Each corner of a 57 kg bench instrument stands on a levelling foot with an M8 stud, and this part gives the stud its thread inside a frame of soft 2 mm steel sheet. On an uneven bench two feet can carry everything, 280 N each. The stud rises through a 9 mm hole in the frame's 38 mm wide bottom flange, 20 mm from the inner face of the side sheet; a cross member begins 15 mm from the stud's axis toward the frame's end, the other way along the frame is free, and the deck lies 36 mm above the flange. The yearly number is 600.

A 2 mm flange has too little depth for an M8 thread, and the foot stands 20 mm away from the side sheet that carries the weight. So the part must be both a nut and a stiff bracket. I cut it from 8 mm mild steel by laser, tap it, and weld it to flange and side sheet. Eight millimetres give the stud more than six turns.

The foot's lever puts 280 × 20 = 5600 N mm into the frame. If the side sheet takes it all along a 100 mm plate, it is bent to 6 × 5600 / (100 × 2²) = 84 MPa. A plate only as long as its 36 mm width would make that 233 MPa, too much for soft sheet.

With the cross member 15 mm away, the plate reaches only 13 mm past the hole's axis on that side, so the other 87 mm run the free way. The thread goes right through, and the plate can be turned over to serve all four corners.

The part in FreeCAD (millimetres):

```python
"""Foot plate."""

import FreeCAD as App
import Part
from FreeCAD import Vector

SIDE = 325
SHEET = 2
INNER = SIDE - SHEET
FOOT_X = 303
FOOT_PLATE, FOOT_PLATE_T = ((-16, INNER - FOOT_X), (-13, 87)), 8  # from the foot's axis

(x0, x1), (y0, y1) = FOOT_PLATE
plate = Part.makeBox(x1 - x0, y1 - y0, FOOT_PLATE_T, Vector(x0, y0, -FOOT_PLATE_T / 2))
corners = [e for e in plate.Edges if abs(e.CenterOfMass.z) < 0.001]
plate = plate.makeFillet(4, corners)
plate = plate.cut(Part.makeCylinder(8 / 2, 2 * FOOT_PLATE_T, Vector(0, 0, -FOOT_PLATE_T)))

result = plate
Part.show(result)
```
